Gripping surface for a child's prosthetic finger.

- It covers the end of a nylon fingertip piece, which can be recessed and shaped to suit. Datum: that piece's joint pin, x toward the tip.
- Finished finger: 36 mm from pin to tip, 10 wide near the tip, no step where cover and nylon meet.
- The joint needs the first 9 mm free.
- At x = 13.5, and 0.7 mm from the pin's middle toward the pad, a tendon's knot sits in a pocket 3.6 mm across that opens to one side. The clinic must reach it to set the tendon.
- Each finger presses with up to 9 N. Two of them and a thumb should hold 1 kg, also when wet.
- It must not peel or pull off.
- Skin, food, rain and sand; three to a hand, 900 a year.

Grip when wet calls for a soft rubber, and silicone also stands food and washing. It is pressed round the nylon piece in a hot mould, so it fits closely. The same cover serves three fingers, so one small mould makes 900 a year.

The wall is 1.2 mm, sunk into the nylon so that the surfaces run flush. It wraps the last 14.5 mm all round, and on the pad side it runs back to x = 9.5, where handles bear.

Silicone hardly sticks to nylon, so it is keyed: a 2 mm bar of it runs right through the core, 9 mm from the tip, and ties both sides together. That holds the cap, but not the 12 mm of pad behind it: over most of it the sides reach less than 0.3 mm round the nylon's widest line, and the rear edge lies 17.5 mm from the bar, so with the bar alone it could peel. The whole recess, back to x = 9.5, is therefore degreased and coated with a primer that bonds silicone to nylon, and the primer dries before the piece goes into the mould.

Seven grooves across the pad, 0.8 mm wide at a pitch of 2.1, leave ribs that bite and let water out. They are 0.45 mm deep, which keeps 0.75 mm of rubber beneath. A 4.2 mm window stands over the knot's pocket.

CAD program (build123d, mm):

```python
"""Finger tip."""

import functools
import math
from bisect import bisect
from collections import namedtuple
from itertools import accumulate
from build123d import *

CUT, KEEP = Mode.SUBTRACT, Mode.INTERSECT
DOWN = (Align.CENTER, Align.CENTER, Align.MAX)
FAR = 120  # reach of a trimming cut
KNOT_D = 3.6
KNOT_AT = 13.5
KNOT_DROP = 0.7
TIP_WALL, TIP_START, TIP_SIDE, TIP_RISE = 1.2, 9.5, 2.2, 0.8  # the pad slopes up to the tip
TIP_KEY_D, TIP_KEY_AT, KNOT_WINDOW = 2, 9, 4.2  # the silicone runs through the core, this far from the tip
RIB_COUNT, RIB_FIRST, RIB_PITCH, RIB_GAP, RIB_DEPTH = 7, 3.2, 2.1, 0.8, 0.45
Kind = namedtuple("Kind", "width fork tip height tongue end cap taper dome entry flex")
FINGER = Kind(11.4, 12.7, 10, 11, 7.7, 36, 14.5, 0.7, 11, 1, (81, 69))


def section(x, y0, y1, z0, z1, n, mid):
    """The outline across x. n: 2 an ellipse, 3 full, 6 nearly square; above and below the widest line."""
    y, half, edges = (y0 + y1) / 2, (y1 - y0) / 2, []
    for high, power in zip((z1 - mid, z0 - mid), n):
        turns = [k * math.pi / 400 for k in range(401)]
        rise = [abs(math.sin(t)) ** (2 / power) if 0 < k < 400 else 0 for k, t in enumerate(turns)]
        fine = [Vector(x, y + half * math.copysign(abs(math.cos(t)) ** (2 / power), math.cos(t)), mid + high * r) for t, r in zip(turns, rise)]
        run = [0, *accumulate((b - a).length for a, b in zip(fine, fine[1:]))]
        spots = [(bisect(run, s := run[-1] * k / 12) - 1, s) for k in range(1, 12)]
        points = [fine[0], *(fine[i] + (fine[i + 1] - fine[i]) * ((s - run[i]) / (run[i + 1] - run[i])) for i, s in spots), fine[-1]]
        ways = [Vector(0, 0, sign * high).normalized() * (run[-1] / 12) for sign in (1, -1)]
        edges.append(Edge.make_spline(points, ways, parameters=list(range(13)), scale=False))
    return Wire(edges)


def rounded(row, depth):
    """Rows that close an end with a dome of that depth."""
    x, y0, y1, z0, z1, n, mid = row
    y = (y0 + y1) / 2
    return [(x + depth * (1 - math.sqrt(1 - f * f)), y + (y0 - y) * f, y + (y1 - y) * f, mid + (z0 - mid) * f, mid + (z1 - mid) * f, n, mid)
            for f in (0.12, 0.2, 0.3, 0.4, 0.5, 0.6, 0.7, 0.8, 0.87, 0.93, 0.97, 0.99, 1)]


def even(rows, count=22):
    """Rows at even steps, on curves that pass through the given ones and never overshoot them."""
    flat = [(*r[:5], *(r[5] if isinstance(r[5], tuple) else (r[5], r[5])), r[6]) for r in rows]
    steps = [math.hypot(b[0] - a[0], max(abs(v - u) for u, v in zip(a[1:5], b[1:5]))) for a, b in zip(flat, flat[1:])]
    rates = [[(v - u) / h for u, v in zip(a, b)] for a, b, h in zip(flat, flat[1:], steps)]
    slopes = [rates[0], *([2 * p * q / (p + q) if p * q > 0 else 0 for p, q in zip(a, b)] for a, b in zip(rates, rates[1:])), rates[-1]]
    out = []
    for i in range(count):
        s, k = i * sum(steps) / (count - 1), 0
        while k < len(steps) - 1 and s > steps[k]:
            s, k = s - steps[k], k + 1
        t, h = s / steps[k], steps[k]
        r = [(1 + 2 * t) * (1 - t) ** 2 * a + t * (1 - t) ** 2 * h * p + t * t * (3 - 2 * t) * b + t * t * (t - 1) * h * q
             for a, b, p, q in zip(flat[k], flat[k + 1], slopes[k], slopes[k + 1])]
        out.append((*r[:5], (r[5], r[6]), r[7]))
    return out


def body(rows, wall=0.0, start=0.0, end=0.0, twist=lambda x: 0, skew=0.0):
    """A smooth solid along x through rows. start, end: the depth of a rounded end. With wall: the room inside, which runs past an open end."""
    rows = [(r[0], r[1] + wall, r[2] - wall, r[3] + wall, r[4] - wall, *r[5:]) for r in rows]
    for sign, depth in ((1, start), (-1, end)):
        first, *rest = rows[::sign]
        first = (first[0] + sign * (wall if depth else -bool(wall)), *first[1:])
        rows = ((rounded(first, sign * (depth - wall)) if depth else [first]) + rest)[::sign]
    return Solid.make_loft([Pos(r[0], 0, 0) * Rot(twist(r[0]), 0, skew * r[0]) * section(0, *r[1:]) for r in even(rows)])


def outline(*steps):
    """A face through points; a pair of points is an arc through the first to the second, a list is a spline."""
    here, edges = Vector(steps[0]), []
    for step in (*steps[1:], steps[0]):
        if isinstance(step, list):
            edges.append(Edge.make_spline([here, *map(Vector, step)]))
        elif isinstance(step[0], tuple):
            edges.append(Edge.make_three_point_arc(here, *step))
        elif (Vector(step) - here).length > 1e-6:
            edges.append(Edge.make_line(here, step))
        here = edges[-1] @ 1
    return Face(Wire(edges))


def band(face, y0, y1):
    """A side view (x, z), drawn out from y0 to y1."""
    return Solid.extrude(Plane.XZ.offset(-y0) * face, (0, y1 - y0, 0))


def rod(d, start, end):
    start, end = Vector(start), Vector(end)
    return Solid.make_cylinder(d / 2, (end - start).length, Plane(start, z_dir=end - start))


@functools.cache
def end_skin(kind, wall=0.0):
    """The end of a digit with its tip cover on."""
    w, t, h, length = kind.fork / 2, kind.tip / 2, kind.height / 2, kind.end
    rows = [(-7, -w, w, -h, h, 3.2, 0), (1, -w, w, -h, h, 3.2, 0), (0.36 * length, -t - 0.55, t + 0.55, -h + 0.4, h + 0.4 - kind.taper / 2, 2.8, 0.3),
            (length, -t, t, -h + 1, h - kind.taper, (2.3, 2.8), TIP_RISE)]
    return body(rows, wall, end=kind.dome)


def tip_region(kind):
    """Where the silicone lies: all round the tip, and back along the pad."""
    cap = kind.end - kind.cap
    side = outline((FAR, 15), (cap, 15), (cap, TIP_SIDE + 2), ((cap - 0.6, TIP_SIDE + 0.6), (cap - 2, TIP_SIDE)), (TIP_START + 4, TIP_SIDE),
                   ((TIP_START + 1.2, TIP_SIDE - 1.2), (TIP_START, TIP_SIDE - 4)), (TIP_START, -15), (FAR, -15))
    return band(side, -15, 15)


def tip_key(kind):
    return rod(TIP_KEY_D, (kind.end - TIP_KEY_AT, -10, 0), (kind.end - TIP_KEY_AT, 10, 0))


def knot_pocket(kind, d):
    return rod(d, (KNOT_AT, -kind.entry * KNOT_D / 2, -KNOT_DROP), (KNOT_AT, kind.entry * 10, -KNOT_DROP))


def tip_waste(kind):
    """The grooves between the ribs, and the window over the tendon's knot."""
    ribs = [x for k in range(RIB_COUNT) if (x := kind.end - RIB_FIRST - k * RIB_PITCH) > KNOT_AT + KNOT_D]
    with BuildPart() as grooves:
        with Locations(*[(x, 0, -0.8) for x in ribs]):
            Box(RIB_GAP, 20, 10, align=DOWN)
        add(end_skin(kind, RIB_DEPTH), mode=CUT)
    return [*grooves.solids(), (knot_pocket(kind, KNOT_WINDOW) - end_skin(kind, TIP_WALL)).solid()]


kind = FINGER

with BuildPart() as part:
    add(end_skin(kind))
    add(tip_region(kind), mode=KEEP)
    add(end_skin(kind, TIP_WALL) - tip_key(kind), mode=CUT)  # bonded here: the nylon is primed before moulding
    add(tip_waste(kind), mode=CUT)

result = part.part
```
